In a self-inking stamp this part carries the text from pad to paper and turns it over on the way. Take the axle's centre as datum, with the text facing up. A 3 mm steel axle runs right through. The text plate, 47 x 18 x 2.3 mm on 0.2 mm of adhesive film, has its face 5.4 mm above the datum. The axle travels 22.8 mm down between end walls 27.3 mm from the middle. Each has a vertical slot 5.2 mm wide, between rails that start 25.6 mm out. At mid-stroke a pocket 6.8 mm high opens 8.2 mm forward from the slot's centre. Lobes 3.4 mm wide above and below it, centred 4.3 mm forward, reach in to 23.7 mm from the middle and 6 mm up and down from mid-stroke. The long walls are 12.9 mm from the axle. Prints take 38 N, a palm 188 N. Ink wets it; 500,000 a year.

The lobes can turn this part only if it has something to catch on them, and the slot must hold it upright before and after. Each end therefore has a 4.9 mm hub, an equal guide pin 5 mm below it, and two 3 mm horns 5.5 mm to either side. A horn meets the upper lobe after 3.9 mm of travel. The pin then swings into the pocket.

It is moulded in ABS, with end slides for hubs, bores and pins. Four ribs stiffen a 1.3 mm plate. They are deepest in the middle, where the swing radius is 11.3 mm and leaves 1.6 mm to the walls.

The axle bears on two saddles 14 mm from the middle, which balances the bending of the plate's overhangs and its middle. The bores are 3.3 mm, so at a normal print the hubs carry no load. A rim 0.6 mm high places the text plate with 0.1 mm a side.

The part in FreeCAD (millimetres):

```python
"""Die carrier. Lies along its axle, die seat up. Horns and guide pin roll along the base's cam as a pinion does on a rack."""

import math

import FreeCAD as App
import Part
from FreeCAD import Vector

DRAFT, PLAY = 0.5, 0.2
LOBE_X = 23.7
WEB_T = 1
ROOT_R = 0.4
LEAD_IN = 0.5
DIE_L, DIE_W, DIE_T, FILM_T = 47, 18, 2.3, 0.2
CUT_R = 1
PLATE_X, PLATE_W, PLATE_T = 25.3, 20.2, 1.3
BELLY_DROP, BELLY_R = 5.1, 110
DIE_OFFSET = 5.4  # axle to printing face
RIM_H, SADDLE_X, SADDLE_L = 0.6, 14, 3
AXLE_D = 3
HUB_X, HUB_L, HUB_D, BORE_D = 26.9, 5, 4.9, 3.3
GUIDE_DROP, NECK_W = 5, 2.4
HORN_Y, HORN_DROP, HORN_D = 5.5, 0.2, 3
SEAT_Z = DIE_OFFSET - DIE_T - FILM_T

channel = BORE_D + PLAY
bay = (PLATE_W - channel) / 2 - 2 * WEB_T
bay_y = (PLATE_W + channel) / 4
slope = math.tan(math.radians(DRAFT))
X_AXIS = Vector(1, 0, 0)


def prism(points, direction):
    return Part.Face(Part.makePolygon(points + points[:1])).extrude(direction)


def groove(y, top, width):
    """Drafted groove along the plate, open downward, with rounded roots."""
    depth = 2 * BELLY_DROP
    low, high = width / 2, width / 2 - depth * slope
    body = prism(
        [
            Vector(0, y - low, top - depth),
            Vector(0, y + low, top - depth),
            Vector(0, y + high, top),
            Vector(0, y - high, top),
        ],
        Vector(PLATE_X, 0, 0),
    )
    roots = [
        e for e in body.Edges
        if e.BoundBox.XLength > PLATE_X / 2 and e.CenterOfMass.z > top - ROOT_R
    ]
    return body.makeFillet(ROOT_R, roots)


# plate with four ribs; the axle lies between the inner two
rim_z = SEAT_Z + RIM_H
top_y = PLATE_W / 2
foot_y = top_y - (rim_z + BELLY_DROP) * slope
carrier = prism(
    [
        Vector(0, -foot_y, -BELLY_DROP),
        Vector(0, foot_y, -BELLY_DROP),
        Vector(0, top_y, rim_z),
        Vector(0, -top_y, rim_z),
    ],
    Vector(PLATE_X, 0, 0),
)
carrier = carrier.cut(groove(-bay_y, SEAT_Z - PLATE_T, bay))
carrier = carrier.cut(groove(bay_y, SEAT_Z - PLATE_T, bay))
carrier = carrier.cut(groove(0, channel / 2, channel + PLAY))

# the inner ribs end short of the cam's lobes
carrier = carrier.cut(
    Part.makeBox(
        HUB_L, 2 * HORN_Y, 2 * BELLY_DROP,
        Vector(LOBE_X - LEAD_IN, -HORN_Y, -HORN_DROP - 2 * BELLY_DROP),
    )
)

# cross ribs
web_low = WEB_T / 2
web_high = web_low + (BELLY_DROP + channel / 2) * slope
for y in (-bay_y, bay_y):
    start = y - (bay + WEB_T) / 2
    carrier = carrier.fuse(
        prism(
            [
                Vector(SADDLE_X - web_low, start, -BELLY_DROP),
                Vector(SADDLE_X + web_low, start, -BELLY_DROP),
                Vector(SADDLE_X + web_high, start, channel / 2),
                Vector(SADDLE_X - web_high, start, channel / 2),
            ],
            Vector(0, bay + WEB_T, 0),
        )
    )

# the axle presses on two saddles, not at the ends, so the die prints evenly
carrier = carrier.fuse(
    Part.makeBox(
        SADDLE_L, channel + WEB_T, LEAD_IN,
        Vector(SADDLE_X - SADDLE_L / 2, -(channel + WEB_T) / 2, AXLE_D / 2),
    )
)

# fish belly
carrier = carrier.common(
    Part.makeCylinder(
        BELLY_R, 2 * PLATE_W,
        Vector(0, -PLATE_W, BELLY_R - BELLY_DROP), Vector(0, 1, 0),
    )
)

# cheek with two horns
carrier = carrier.fuse(
    Part.makeBox(
        PLATE_X - LOBE_X, PLATE_W - WEB_T, SEAT_Z,
        Vector(LOBE_X, -(PLATE_W - WEB_T) / 2, -HORN_DROP),
    )
)
for y in (-HORN_Y, HORN_Y):
    carrier = carrier.fuse(
        Part.makeCylinder(HORN_D / 2, PLATE_X - LOBE_X, Vector(LOBE_X, y, -HORN_DROP), X_AXIS)
    )

# guide pin
carrier = carrier.fuse(
    Part.makeBox(HUB_X - LOBE_X, NECK_W, GUIDE_DROP, Vector(LOBE_X, -NECK_W / 2, -GUIDE_DROP))
)
carrier = carrier.fuse(
    Part.makeCylinder(HUB_D / 2, HUB_X - LOBE_X, Vector(LOBE_X, 0, -GUIDE_DROP), X_AXIS)
)

# hub
hub_start = Vector(HUB_X - HUB_L, 0, 0)
carrier = carrier.fuse(Part.makeCylinder(HUB_D / 2, HUB_L, hub_start, X_AXIS))
carrier = carrier.cut(Part.makeCylinder(BORE_D / 2, HUB_L, hub_start, X_AXIS))

# a rim round the seat places the die
seat = Part.makeBox(
    DIE_L + PLAY, DIE_W + PLAY, RIM_H,
    Vector(-(DIE_L + PLAY) / 2, -(DIE_W + PLAY) / 2, SEAT_Z),
)
corners = [e for e in seat.Edges if e.BoundBox.ZLength > RIM_H / 2]
carrier = carrier.cut(seat.makeFillet(CUT_R, corners)).removeSplitter()

result = carrier.fuse(carrier.mirror(Vector(0, 0, 0), X_AXIS)).removeSplitter()
Part.show(result)
```
